- Ties together the front ends of two side rails in a floor-standing frame. Robot legs hang just in front of it.
- Datum: floor level, midway between the side rails, in the plane of their front ends.
- Side rails: wood, 38 mm thick, 75 mm high, outer faces 760 mm apart.
- Heels: with a leg hanging straight they come to 22 mm in front of the datum plane, 15 mm above the floor. Some tests swing the legs further back, through the place where this piece sits.
- For those tests it must come off from the front, leaving the rest of the frame standing.
- Load: keeps the rails at their spacing; may be knocked by a heel.
- Dry laboratory. Quantity: one a year.

No fixed board can stay clear of a leg that swings back through its place, so quick removal matters more than thinness. I use 38 × 75 mm pine, sawn to 760 mm so that it ends flush with the side rails' outer faces and matches their height.

Two 6 mm wood screws at each end go in from the front, 19 and 56 mm above the floor and 19 mm from the end, the middle of the rail behind. Their holes are countersunk to 12 mm, so no head stands out toward the heels. Four screws free the board.

The price is an overlap of 38 − 22 = 16 mm with a heel that hangs quite straight. With the board on, the legs must stay slightly forward.

The part in CadQuery (millimetres):

```python
"""Front rail. Along X, with its outer face toward -Y.
z = 0 is the floor; y = 0 is the middle of the board's thickness, so the brief's datum plane is its rear face, y = 19."""

import cadquery as cq

TIMBER_T = 38
RAIL_H = 75
STAND_W = 760
CORNER_SCREW_Z = (19, 56)
WOOD_SCREW_D = 6

rail = (
    cq.Workplane("XY")
    .box(STAND_W, TIMBER_T, RAIL_H, centered=(True, True, False))
    .faces("<Y")
    .workplane(origin=(0, 0, 0))
    .pushPoints([(s * (STAND_W - TIMBER_T) / 2, z) for s in (-1, 1) for z in CORNER_SCREW_Z])
    .cskHole(WOOD_SCREW_D, 2 * WOOD_SCREW_D, 90)
)

result = rail
```
